Our toy robot has a round grey ear on each side of its head, and children will grab both to turn it. One design should serve left and right.

Measure outward from the head's middle plane. The head closes as two half shells round each ear. They offer a ledge at 27.8 mm, open inside a radius of 12 mm, and a round opening 30.3 mm across. The head's wall is 1.9 mm thick and curves about the upright axis with an outer radius of 35.2 mm, so its inside comes nearest to the ledge at the front and back of the ear.

The ear should stand out enough to be gripped, up to 43 mm from the middle. A hand pushes it forward or back with 28 N. Drops from 850 mm on to the ear are likely. 100,000 a year.

The ear is trapped, not fastened: a flange lies between the ledge and the head's wall. At the flange's upper edge, 16.1 mm from the ear's axis, the curved wall leaves 1.35 mm over the ledge. A flange of 1.4 mm would be 0.05 mm too thick there, and would hold the shells apart. So the flange is 1.2 mm thick, which gives it about 0.15 mm of play. It is 32.6 mm across, and laps the opening by about 1 mm a side.

The visible part is 30 mm across and reaches 40.5 mm. 28 N at its face, some 12 mm above the flange, is about 340 N mm, and the wide flange takes that as roughly 10 N at each edge.

I mould it in ABS as a hollow cup, open behind, with walls of about 1.6 mm: tough in a fall and free of sink marks. It is a body of revolution drawn along its own axis, so it fits either side in any position. The side slopes in to a nearly flat face 25.4 mm across with rounded edges, kind to fingers. The gate hides on the flange.

The part in CadQuery (millimetres):

```python
"""Ear, drawn along z: z = 0 is the flange's seat on the ledge, 27.8 mm from the head's middle plane, and z points outward."""

import cadquery as cq

THIN = 1.6
EAR_R, EAR_FACE_R, EAR_FLANGE_R, EAR_SEAT, EAR_FACE = 15, 12.7, 16.3, 27.8, 40.5


def outline(corners):
    """A sketch from corners (u, v) or (u, v, radius)."""
    points = [c[:2] for c in corners]
    sketch = cq.Sketch().polygon(points + points[:1])
    for u, v, radius in (c for c in corners if len(c) > 2):
        sketch = sketch.reset().vertices(cq.selectors.NearestToPointSelector((u, v, 0))).fillet(radius)
    return sketch.reset()


def turned(profile):
    """The profile's corners (radius, height[, fillet]) revolved about z."""
    return cq.Workplane("XZ").placeSketch(outline(profile)).revolve(360, (0, 0, 0), (0, 1, 0))


high, bore = EAR_FACE - EAR_SEAT, EAR_R - THIN
ear = turned([(bore, 0), (EAR_FLANGE_R, 0), (EAR_FLANGE_R - 0.2, 1.2), (EAR_R, 1.2), (EAR_R - 0.15, high - 4.5, 2), (EAR_FACE_R, high - 0.3, 1), (0, high),
              (0, high - THIN), (EAR_FACE_R - 1, high - THIN - 0.3), (bore - 0.15, high - 5)])

result = ear
```
